The inboard end of a wheel gearbox needs a lid that also carries the axle's inner bearing. Depths below are measured from the housing's end face, positive into the housing.

The housing is 115 mm outside, with a 97 mm bore that stays straight for 15 mm, and M4 threads 10 mm deep on a 105 mm circle, at 45° and every 90° on. The bearing, 20 × 42 × 12, lies from -1 to 11 mm, so it starts slightly outside the face. The axle ends 0.5 mm short of the bearing's outer face. The gear behind the bearing pushes it against the lid with about 255 N at stall.

Outside is sewage, up to 1 bar; inside is grease. The outer ring must slide in, and rags must find nothing to catch on. Allow up to 8 mm beyond the housing's face. 480 a year.

The bearing starts outside the housing's face, so the lid wraps round it. I turn the part from 6061-T6, spigot and bearing seat in one chucking so that they share an axis. Pocket and screw holes are milled, then it is anodised.

The flange is 4 mm thick. Its spigot is 96.9 mm across and 8 mm long, with an O-ring groove 1.45 mm deep, so its floor lies 1.5 mm from the housing's bore. A 50 mm boss holds the bearing in a 42.02 mm seat.

Under the bearing a 32 mm relief, 0.8 mm deep, keeps the turning inner ring and axle off the floor. That leaves 2.2 mm of floor. At 1 bar over a 32 mm disc, 0.75 × 0.1 × (16 / 2.2)² gives 4 MPa. The whole lid bends too. Even if it were 2.2 mm thick throughout and lay loose on the rim of the 97 mm bore, 1.24 × 0.1 × (48.5 / 2.2)² gives 60 MPa, and 6061-T6 yields at about 240 MPa.

Between boss and spigot a ring-shaped pocket takes out metal down to the 4 mm flange. Four countersunk M4 screws lie flush, so rags slide past.

CAD program (CadQuery, mm):

```python
"""Wheel cover. z runs into the housing, whose end face is at z = -43."""

import cadquery as cq

LEAD = 0.5  # lead-in and edge chamfer
LID_PLAY = 0.1
SEAT_PLAY = 0.02
CLEARANCE = {3: 3.4, 4: 4.5, 6: 6.6, 8: 9}
SUNK_HEAD = 2.24  # ISO 10642, times the thread
AXLE_BEARING = (20, 42, 12)  # 6004
AXLE_SEAT_D = AXLE_BEARING[1] + SEAT_PLAY
CORD_GROOVE_W = 3
CORD_GROOVE_DEPTH = 1.5
COVER_SCREW = 4
CAN_D = 115
CAN_HALF = 47
LID_T = 4
CAN_MOUTH = LID_T - CAN_HALF
CAN_MOUTH_D = 97
NOSE_RIB_D = 32
LID_SCREWS, LID_SCREW_CIRCLE, LID_SCREW_START = 4, 105, 45
LID_SPIGOT_END, LID_CORD_Z, LID_FLOOR, LID_RELIEF = -35, -39, -44, 0.8
LID_POCKET = (50, 88)
LID_BOSS_END = LID_FLOOR + AXLE_BEARING[2] - LEAD
LID_SPIGOT_D = CAN_MOUTH_D - LID_PLAY
LID_OUTSIDE = [
    (LID_POCKET[0] / 2, LID_BOSS_END),
    (LID_POCKET[0] / 2, LID_SPIGOT_END),
    (LID_SPIGOT_D / 2 - LEAD, LID_SPIGOT_END),
    (LID_SPIGOT_D / 2, LID_SPIGOT_END - LEAD),
    (LID_SPIGOT_D / 2, CAN_MOUTH),
    (CAN_D / 2, CAN_MOUTH),
    (CAN_D / 2, -CAN_HALF),
]
LID_SEAT = [
    (AXLE_SEAT_D / 2 + LEAD, LID_BOSS_END),
    (AXLE_SEAT_D / 2, LID_BOSS_END - LEAD),
    (AXLE_SEAT_D / 2, LID_FLOOR),
    (NOSE_RIB_D / 2, LID_FLOOR),
    (NOSE_RIB_D / 2, LID_FLOOR - LID_RELIEF),
]


def ring(inner_d, outer_d, z0, z1):
    """A plain ring, to cut a groove or pocket."""
    return (
        cq.Workplane("XY", origin=(0, 0, z0))
        .circle(outer_d / 2)
        .circle(inner_d / 2)
        .extrude(z1 - z0)
    )


def cord_groove(d, z):
    return ring(d - 2 * CORD_GROOVE_DEPTH, d, z - CORD_GROOVE_W / 2, z + CORD_GROOVE_W / 2)


cover = (
    cq.Workplane("XZ")
    .polyline([*LID_OUTSIDE, (0, -CAN_HALF), (0, LID_FLOOR - LID_RELIEF), *LID_SEAT[::-1]])
    .close()
    .revolve(360, (0, 0, 0), (0, 1, 0))
    .cut(cord_groove(CAN_MOUTH_D, LID_CORD_Z))
    .cut(ring(*LID_POCKET, CAN_MOUTH, LID_SPIGOT_END))
    .faces("<Z")
    .workplane(centerOption="ProjectedOrigin", origin=(0, 0, 0))
    .polarArray(LID_SCREW_CIRCLE / 2, LID_SCREW_START, 360, LID_SCREWS)
    .cskHole(CLEARANCE[COVER_SCREW], SUNK_HEAD * COVER_SCREW, 90)
)

result = cover
```
